Design the soft tab by which the user runs a case's zipper, between thumb and finger, sometimes with wet hands. Quantity: 100,000 a year, two to a case.

It sits on a small zinc link. With x measured from the link's bar under the slider, the link has a ring that ends at x = 7.0 mm and must stay free to swing. Then comes a neck 3 mm wide, and a flat tail from x = 10.5 to 26.5 mm. The tail is 5.5 mm wide and 1.2 mm thick, with three 2.5 mm holes at x = 13.5, 18.5 and 23.5 mm.

The tab takes tugs of 60 N along x. It also knocks against the case's skin and must not scratch it.

A soft grip that can't slip off its link calls for overmoulding, so the tab is TPU, shot round the tail while the mould clamps the ring.

It starts at x = 7.5 mm, 0.5 mm clear of the ring, and is 35 mm long. The last 16 mm lie beyond the metal and bend under the thumb. At 9 x 4 mm it covers the tail with 1.4 mm of plastic above and below, and about 1.7 mm at the sides.

The plastic runs through the three holes and joins top to bottom. If these plugs took the whole tug alone, they would shear at 60 / (3 x 2 x 4.9 mm²) = 2 MPa, which TPU bears easily. The tail's shoulders help.

Both halves taper 3 degrees from the middle plane for release. The corners are cut by 1.8 mm and the edges rounded to 0.6 mm, which spares fingers and skin.

CAD program (OpenSCAD, mm):

```openscad
// Pull tab. Moulded over the link's tail.

$fn = 96;

RING = 6.2;
RING_WIRE = 1.6;
NECK = 3;

TAIL_AT = 18.5;
TAIL_L = 16;
TAIL_W = 5.5;
TAIL_T = 1.2;
TAIL_CORNER = 1;
KEY_HOLE = 2.5;

TAB_L = 35;
TAB_W = 9;
TAB_T = 4;
TAB_CORNER = 1.8;
TAB_START = 7.5;
TAB_DRAFT = 3;
TAB_FILLET = 0.6;

eps = 0.001;

// A ring on a flat tail, whose shoulders and holes key the tab.
module pull_link() {
    // ring
    translate([RING / 2, 0, 0])
        rotate_extrude($fn = 48)
            translate([RING / 2, 0])
                circle(d = RING_WIRE);

    linear_extrude(TAIL_T, center = true)
        difference() {
            union() {
                // neck
                translate([RING - RING_WIRE / 4, -NECK / 2])
                    square([TAIL_L, NECK]);
                // tail
                translate([TAIL_AT, 0])
                    offset(r = TAIL_CORNER)
                        offset(delta = -TAIL_CORNER)
                            square([TAIL_L, TAIL_W], center = true);
            }
            // holes
            for (i = [-1:1])
                translate([TAIL_AT + i * 2 * KEY_HOLE, 0])
                    circle(d = KEY_HOLE);
        }
}

module plan() {
    hull() {
        square([TAB_L - 2 * TAB_CORNER, TAB_W], center = true);
        square([TAB_L, TAB_W - 2 * TAB_CORNER], center = true);
    }
}

// Half the tab's flank as [inset, height]: the draft, then the edge fillet.
fillet_z = TAB_T / 2 - TAB_FILLET;
fillet_inset = fillet_z * tan(TAB_DRAFT) + TAB_FILLET / cos(TAB_DRAFT);
fillet_steps = $fn / 4;
flank = concat(
    [[0, 0]],
    [for (i = [0:fillet_steps])
        let (a = TAB_DRAFT + (90 - TAB_DRAFT) * i / fillet_steps)
        [fillet_inset - TAB_FILLET * cos(a), fillet_z + TAB_FILLET * sin(a)]]
);

module tab_body() {
    hull()
        for (side = [0, 1])
            mirror([0, 0, side])
                for (p = flank)
                    translate([0, 0, p[1] - eps])
                        linear_extrude(eps)
                            offset(delta = -p[0])
                                plan();
}

module tab() {
    difference() {
        translate([TAB_START + TAB_L / 2, 0, 0])
            tab_body();
        pull_link();
    }
}

tab();
```
